Lightning current of 50 kA (10/350 µs, 0.625 MJ/Ω) passes through this part from a flat line blade to the arc tip of a spark gap. It sits in an insulating cup 17.0 mm across, and the cup's floor, with a 10.2 mm hole, is the datum. On the inner side a 10 mm hexagonal tip is brazed to it centrally; round the tip an O-ring, 12 mm inside and 2 mm thick, seals between this part and a sleeve whose end stands 3.55 mm above the datum, at 15 to 30% squeeze. Outward, the part passes an 8.1 mm bore in a cover whose back is 5.7 mm from the datum. The blade must bear on the part, not on the cover, and is held by an M5 x 10 screw through 2.7 mm of blade and washer. Yearly need: 30,000.

A disc on a shank answers all of this, and it can be headed from wire in one blow: the head's 443 mm³ is 8.8 mm of 8 mm wire, 1.1 diameters. CuCr1Zr conducts well and keeps more of its strength than pure copper through a short brazing with a low-melting silver foil. Silver plating follows.

The head is 16.8 mm across, to fill the cup and cover the O-ring's seat. At 2 mm thick it leaves the ring 1.55 mm, a squeeze of 22%.

The shank is 8 mm in diameter and ends 5.8 mm from the cup's floor, 0.1 mm proud of the cover, so the blade seats on copper. An M5 thread runs through the full 7.8 mm and takes the 7.3 mm of screw that enters.

Round the thread 30 mm² of copper remains, which one surge warms by about 4 K.

The part in CadQuery (millimetres):

```python
"""Electrode stem. The origin is on the face that takes the tip, and z runs outward to the blade; the cup's floor is at z = 2."""

import cadquery as cq

M5 = 5
BLADE_X = 15.75
BLADE_T = 1.5
STEM_HEAD_D = 16.8
STEM_HEAD_T = 2
STEM_D = 8
CASING_FLOOR = 2.5
INSULATOR_T = 1.5
STEM_END = BLADE_X - BLADE_T / 2
CASING_END = 1.8 - STEM_END
BORE_END = CASING_END + CASING_FLOOR
CUP_FLOOR = BORE_END + INSULATOR_T
TIP_AT = CUP_FLOOR + STEM_HEAD_T
STEM_L = STEM_END + TIP_AT


STEM_SECTION = [(STEM_HEAD_D / 2, 0), (STEM_HEAD_D / 2, STEM_HEAD_T), (STEM_D / 2 + 0.3, STEM_HEAD_T), (STEM_D / 2, STEM_HEAD_T + 0.3),
                (STEM_D / 2, STEM_L)]
points = [(M5 / 2, 0), *STEM_SECTION, (M5 / 2, STEM_L)]

result = cq.Workplane("XZ").polyline(points).close().revolve(360, (0, 0, 0), (0, 1, 0))
```
